- Job: stiffen a rover's 3 mm aluminium side wall on its inner face, where a wheel's bearing housing bolts on from outside and the motor's bell from inside.
- Datum: the wheel axis. A 49.9 mm spigot passes through and reaches 14 mm inside the wall; the bell needs at least 7 mm of it.
- On a 64 mm circle: four M6 screws at 45°, 135°, 225° and 315° pass through to the bell. Two 4 mm spring pins at 90° and 270° must sit tight. Two M4 screws at 0° and 180° must hold the housing by themselves while the drive is out.
- The bell's seat is 78 mm across and needs bare, flat metal.
- The wall is flat within 95 mm across.
- Load: 1,310 N on the wheel, 65 mm outside the wall, and 20 N m about the axis.
- Outdoor machine; 160 a year.

The wheel puts 1,310 x 0.065 = 85 N m into a 3 mm wall, which would flex. A 6 mm disc brings it to 9 mm; where the two act as one, that is 27 times as stiff in bending. It still leaves the bell 8 mm of spigot.

I take 5052-H32, laser-cut, because it welds well to an aluminium wall. The disc is 84 across, 3 mm more all round than the bell's seat, so a fillet weld at its edge stays clear of the bell.

The bore is 50.4, loose on the spigot, so it doesn't fight the housing for position. The M6 holes are 6.6. The pin holes are 4 mm for a press fit, so they are drilled. The two M4 holes are tapped here: 6 mm gives 1.5 diameters of thread, where the wall alone would give four turns. The bell's seat is masked when the hull is coated.

The part in FreeCAD (millimetres):

```python
"""Doubler."""

import math
import FreeCAD as App
import Part
from FreeCAD import Vector

DOUBLER_D, DOUBLER_T = 84, 6
PILOT_D = 50
FLANGE_PCD = 64
PIN_D = 4
CLEAR = {2.5: 2.9, 3: 3.4, 4: 4.5, 5: 5.5, 6: 6.6, 8: 9}


def circle_of(pcd, count, start=0):
    return [(pcd / 2 * math.cos(math.radians(a)), pcd / 2 * math.sin(math.radians(a))) for a in (start + 360 * k / count for k in range(count))]


FLANGE_BOLTS = circle_of(FLANGE_PCD, 4, 45)
KEEPERS, PINS = circle_of(FLANGE_PCD, 2), circle_of(FLANGE_PCD, 2, 90)


def axle_holes(keeper_d):
    holes = [Part.makeCylinder(PILOT_D / 2 + 0.2, DOUBLER_T)]
    for d, places in ((CLEAR[6], FLANGE_BOLTS), (keeper_d, KEEPERS), (PIN_D, PINS)):
        for x, y in places:
            holes.append(Part.makeCylinder(d / 2, DOUBLER_T, Vector(x, y, 0)))
    return holes


doubler = Part.makeCylinder(DOUBLER_D / 2, DOUBLER_T)
doubler = doubler.cut(axle_holes(4))  # M4 for the keeper screws

result = doubler
Part.show(result)
```
